Housing base of a guard-locking switch, 30,000 a year. Millimetres from the lock bolt's axis: y towards the guard post, z up from the foot. At most 50 wide.

- Post, y 17.5: M5 socket screws at x ±15, z 6 and 154.
- Head, z 165: 16 collar with 1.5 O-ring; four 3 dowels on a 16.6 square; a 2 thick fork from the front locks the collar at z 144.15. Load 1,500 N sideways, 22 up.
- Cover, y -18.5: 2.9 screws at (0, 5), (0, 156), (±17.8, 87); gasket line 38 x 135 about z 80, passing inside the side screws.
- Solenoid: yoke 33 x 24, z 93.5 to 136.6; bobbin y -13.8 to 14.3, held between floor and board.
- Board, y -14: 2.2 screws at (±14.3, 140).
- Contact block: 2.2 screws at (±15.3, 57.7), y -1.3; back at y 5.5. Its door carrier slides down to z 34.2; wires must stay off it.
- Release dial, in the cover at (0, 87): 12 wide inside, reaches in to y -3; wires must stay off it.
- M20 x 1.5 glands, thread 9: left, right (z 22) and below, all y 2. Unused ones stay shut.

IP67, coolant, -20 to 60 °C.

The base passes the head's pull to the post and keeps water off the electrics. I mould it in PA6-GF30 V0: one shot gives room, bosses and ribs, and the walls insulate the circuits.

Walls and floor are mostly 3 mm; they thin to 2.3 mm under the head and to 1.4 mm beside the M5 heads. Pockets above and below the sealed room core out what would be thick blocks, and leave about 2.5 mm round the collar's bore. The O-ring's seat is 18.4 mm wide, so the gap of (18.4 - 16) / 2 = 1.2 mm squeezes the 1.5 mm cord by 20%. The dowel holes are 3.3 mm, so that the collar alone centres the head.

The M5 heads rest 15.5 mm below the seam and clamp 20.5 mm of plastic. Ribs with undrafted beads hold the solenoid square at both ends.

Each entry is closed by a grooved knock-out. It lies 2.3 mm behind the full thread, because the entries are tapped after moulding and the tap needs room for its lead.

The part in build123d (millimetres):

```python
"""Body."""

from functools import cache
from math import radians, tan
from build123d import *

DRAFT, FULL_DRAFT = 0.6, 1
WIDTH, LENGTH, WALL = 42, 165, 3
BACK = 17.5
SEAM = -18.5
TOP_W, SHOULDER_Z, NECK_Z, FOOT_R = 33, 156.5, 163, 3
MOUNTS = [(x, z) for x in (-15, 15) for z in (6, 154)]
MOUNT_BORE, MOUNT_D, MOUNT_SEAT = 9, 5.3, -3  # for M5 screws to ISO 4762
DIAL_Z = 87
END_SCREWS, END_SEAT = [(0, 5), (0, 156)], -26
SIDE_SCREWS, SIDE_SEAT = [(-17.8, DIAL_Z), (17.8, DIAL_Z)], -23.7
SCREW_L = 16
PILOT = 2.4
SMALL_PILOT = 1.8
ENTRY_D, ENTRY_PITCH, ENTRY_Y, ENTRY_Z, KNOCKOUT = 20, 1.5, 2, 22, 2  # M20 x 1.5 to EN 60423, for glands with 9 mm of thread
ENTRY_DEPTH, TAP_LEAD = 11.5, 2.3  # the knock-outs lie behind the whole thread and the tap's lead
ROOM_Z0, ROOM_Z1, FLOOR = 13.5, 146.5, BACK - WALL  # the sealed room
COLLAR_D = 16
DOWEL_D = 3
DOWEL_H = 1.3
DOWEL_PITCH = 16.6
DOWEL_HOLE = DOWEL_D + 0.3
YOKE_Z = 93.5
YOKE_T = 2
YOKE_W = 33
YOKE_D = 24
YOKE_H = 40.5
LUG_HEAD = 0.6
BOARD_Y = -14
BOARD_SCREWS = [(-14.3, 140), (14.3, 140)]
GUARD_Z, GUARD_W, GUARD_T = 31.5, 16, 2  # the wall between the entries and the door carrier
BLOCK_Z = 57.7
EAR_X = 15.3
BLOCK_BACK = -1.3
SPINE_Y = 5.5
LID_Y = -11.8
UP, DOWN = (Align.CENTER, Align.CENTER, Align.MIN), (Align.CENTER, Align.CENTER, Align.MAX)
CUT, ASIDE = Mode.SUBTRACT, Mode.PRIVATE


def drafted(sketch, plane, depth, draft=DRAFT):
    """The sketch on that plane, narrowing as it is drawn out along the plane's normal."""
    return plane * extrude(sketch, depth, dir=(0, 0, 1), taper=draft, mode=ASIDE)


def along_y(sketch, y0, y1, draft=DRAFT):
    """The sketch (x, z) at y0, narrowing towards y1."""
    plane = Plane.XZ.offset(-y0)
    solid = drafted(sketch, plane, abs(y1 - y0), draft)
    return solid if y1 < y0 else solid.mirror(plane)


def rounds(places, d):
    with BuildSketch() as sketch:
        with Locations(*places):
            Circle(d / 2)
    return sketch.sketch


def panes(*spans, r=0.5):
    """Rounded rectangles (x0, x1, y0, y1), each with its mirror image in x."""
    with BuildSketch() as sketch:
        for x0, x1, y0, y1 in spans:
            with Locations(*{(side * (x0 + x1) / 2, (y0 + y1) / 2) for side in (-1, 1)}):
                RectangleRounded(x1 - x0, y1 - y0, r)
    return sketch.sketch


def square(pitch):
    return [(x * pitch / 2, y * pitch / 2) for x in (-1, 1) for y in (-1, 1)]


def turned(*points):
    """A piece turned about z from its half section (r, z)."""
    with BuildPart() as piece:
        with BuildSketch(Plane.XZ):
            Polygon(*points, align=None)
        revolve(axis=Axis.Z)
    return piece.part


def housing_outline(top):
    with BuildSketch() as outline:
        side = [(WIDTH / 2, 0), (WIDTH / 2, SHOULDER_Z), (TOP_W / 2, NECK_Z), (TOP_W / 2, top)]
        Polygon(*side, *[(-x, z) for x, z in side[::-1]], align=None)
        for z, radius in ((0, FOOT_R), (SHOULDER_Z, 4), (NECK_Z, 2)):
            fillet(outline.vertices().filter_by_position(Axis.Y, z, z), radius)
    return outline.sketch


def room_outline(grow=0):
    """The sealed room, which passes inside the side screws"""
    with BuildSketch() as room:
        with Locations((0, (ROOM_Z0 + ROOM_Z1) / 2)):
            RectangleRounded(WIDTH - 2 * WALL + 2 * grow, ROOM_Z1 - ROOM_Z0 + 2 * grow, 2 + grow)
        add(rounds(SIDE_SCREWS, 9.4 - 2 * grow), mode=CUT)
        fillet(room.vertices().filter_by_position(Axis.Y, DIAL_Z - 8, DIAL_Z + 8), 2 + grow)
    return room.sketch


def entry(tapped):
    """A gland's thread, shut by a grooved knock-out; along -z from the outer face."""
    core, floor = (ENTRY_D - ENTRY_PITCH) / 2, -ENTRY_DEPTH
    with BuildPart() as hole:
        add(turned((0, 1), (core + 0.1, 1), (core, floor), (7.7, floor), (7.1, floor - 1.1), (6.6, floor - 1.1), (6, floor),
                   (5.2, floor), (4.6, floor - 0.6), (0, floor - 0.6)))
        if tapped:
            Cylinder(ENTRY_D / 2, ENTRY_DEPTH - TAP_LEAD, align=DOWN)
    return hole.part


ENTRIES = [
    Plane((-WIDTH / 2, ENTRY_Y, ENTRY_Z), z_dir=(-1, 0, 0)),
    Plane((WIDTH / 2, ENTRY_Y, ENTRY_Z), z_dir=(1, 0, 0)),
    Plane((0, ENTRY_Y, 0), z_dir=(0, 0, -1)),
]


def collar_socket():
    """The bore that takes the head's collar, with the seat of its O-ring and the holes for its dowels"""
    with BuildPart() as socket:
        add(drafted(rounds([(0, 0)], COLLAR_D + 0.2), -Plane.XY.offset(LENGTH), LENGTH - ROOM_Z1 + 0.5))
        with Locations((0, 0, LENGTH)):
            Cylinder(COLLAR_D / 2 + 1.2, 2, align=DOWN)
            with Locations(*square(DOWEL_PITCH)):
                Cylinder(DOWEL_HOLE / 2, DOWEL_H + 0.1, align=DOWN)
    return socket.part


def body_fittings():
    """Bosses and ribs that stand on the floor of the room"""
    wall, boss_r = WIDTH / 2 - 1.5, ENTRY_D / 2 + 2.5
    yoke_top, board_x, board_z = YOKE_Z + YOKE_H + YOKE_T + LUG_HEAD, *BOARD_SCREWS[1]
    with BuildPart() as fittings:
        with BuildSketch(Plane.YZ.offset(WIDTH / 2 - ENTRY_DEPTH - KNOCKOUT)):
            with Locations((ENTRY_Y, ENTRY_Z)):
                Circle(boss_r)
                Trapezoid(2 * boss_r + 0.4, FLOOR + 1 - ENTRY_Y, 89, rotation=90, align=(Align.CENTER, Align.MAX))
        extrude(amount=ENTRY_DEPTH + KNOCKOUT - 1.5)
        draft(fittings.faces().sort_by(Axis.X)[0], Plane.XZ.offset(boss_r - ENTRY_Y), FULL_DRAFT)
        mirror(about=Plane.YZ)
        for spans, top in (
            ([(7, wall, YOKE_Z - 2.6, YOKE_Z - 0.1), (9, wall, yoke_top + 0.1, yoke_top + 2.6)], -YOKE_D / 2),  # the solenoid's ribs
            ([(board_x - 2.5, wall, board_z - 2.5, board_z + 2.5)], BOARD_Y),
            ([(EAR_X - 2.5, wall, BLOCK_Z - 2.5, BLOCK_Z + 2.5)], BLOCK_BACK),
            ([(-8, 8, z - 1, z + 1) for z in (BLOCK_Z - 16, BLOCK_Z + 16)], SPINE_Y),
            ([(6.4, 8.5, DIAL_Z - 5.5, DIAL_Z + 5.5)], SEAM + 0.5),  # keep the wires off the release
            ([(-GUARD_W / 2, GUARD_W / 2, GUARD_Z, GUARD_Z + GUARD_T)], LID_Y),  # keeps them off the door carrier
        ):
            add(along_y(panes(*spans), FLOOR, top))
        beads = [(x, z) for side in (-1, 1) for x, z in ((side * YOKE_W / 3, YOKE_Z - 1), (side * (YOKE_W - YOKE_T) / 2, yoke_top + 1))]
        add(along_y(rounds(beads, 2), FLOOR, -YOKE_D / 4, 0))  # without draft, so that they hold the yoke square and tight
    return fittings.part


def end_pockets(mount_boss, screw_boss=None):
    """What is hollow above and below the sealed room, round the bosses of these diameters"""
    half = TOP_W / 2 - 2.3
    with BuildSketch() as pockets:
        add(panes((-half, half, 2.5, ROOM_Z0 - WALL), (-half, half, ROOM_Z1 + WALL, LENGTH - 2.3), r=0.8))
        add(rounds(MOUNTS, mount_boss), mode=CUT)
        if screw_boss:
            add(rounds(END_SCREWS, screw_boss), mode=CUT)
        fillet(pockets.vertices().filter_by(lambda v: abs(v.X) < half - 0.9 and min(abs(v.Y - z) for z in (2.5, ROOM_Z0 - WALL, ROOM_Z1 + WALL)) < 0.01), 0.5)
    return pockets.sketch


def body_corings():
    """Pockets that keep the walls even round socket, entries and screws"""
    with BuildPart() as pockets:
        add(along_y(end_pockets(MOUNT_D + 5), BACK, 1.5))
        add(along_y(end_pockets(MOUNT_BORE + 3, 2.8 * PILOT), SEAM, -1.5))
        add(along_y(panes((WIDTH / 2 - ENTRY_DEPTH + 0.5, WIDTH / 2 - 2.5, ENTRY_Z - 10, ENTRY_Z + 10)), BACK, ENTRY_Y + 5, FULL_DRAFT))
        add(along_y(panes((15, WIDTH / 2 - 2.5, DIAL_Z - 2.5, DIAL_Z + 2.5), r=1), BACK, SIDE_SEAT + SCREW_L + 3))
        with Locations(*ENTRIES):
            Cylinder(ENTRY_D / 2 + 2.5, ENTRY_DEPTH + KNOCKOUT, align=DOWN, mode=CUT)
        with Locations((0, 0, ROOM_Z1)):
            Cylinder(COLLAR_D / 2 + 2.6, LENGTH - ROOM_Z1, align=UP, mode=CUT)
    return pockets.part


@cache
def make_body(tapped=True):
    with BuildPart() as body:
        add(along_y(housing_outline(LENGTH + 1), SEAM, BACK))
        split(bisect_by=Plane.XY.offset(LENGTH), keep=Keep.BOTTOM)
        fillet(body.faces().sort_by(Axis.Y)[-1].edges().filter_by_position(Axis.Z, 0, LENGTH - 0.1), 0.8)
        add(along_y(room_outline(), SEAM, FLOOR), mode=CUT)
        fillet(body.edges().filter_by_position(Axis.Y, FLOOR - 0.01, FLOOR + 0.01), 1)
        add(body_fittings())
        add(body_corings(), mode=CUT)
        for plane in ENTRIES:
            add(plane * entry(tapped), mode=CUT)
        add(collar_socket(), mode=CUT)
        add(along_y(rounds(MOUNTS, MOUNT_BORE + 0.2), SEAM, MOUNT_SEAT), mode=CUT)
        for y in (MOUNT_SEAT, BACK):
            add(along_y(rounds(MOUNTS, MOUNT_D + 2 * abs(y) * tan(radians(DRAFT))), y, 0), mode=CUT)
        for places, d, y0, y1 in (
            (END_SCREWS, PILOT, SEAM, END_SEAT + SCREW_L + 0.6),
            (SIDE_SCREWS, PILOT, SEAM, SIDE_SEAT + SCREW_L + 0.6),
            (BOARD_SCREWS, SMALL_PILOT, BOARD_Y, BOARD_Y + 9),
            ([(-EAR_X, BLOCK_Z), (EAR_X, BLOCK_Z)], SMALL_PILOT, BLOCK_BACK, BLOCK_BACK + 8),
        ):
            add(along_y(rounds(places, d), y0, y1), mode=CUT)
    return body.part


result = make_body()
```
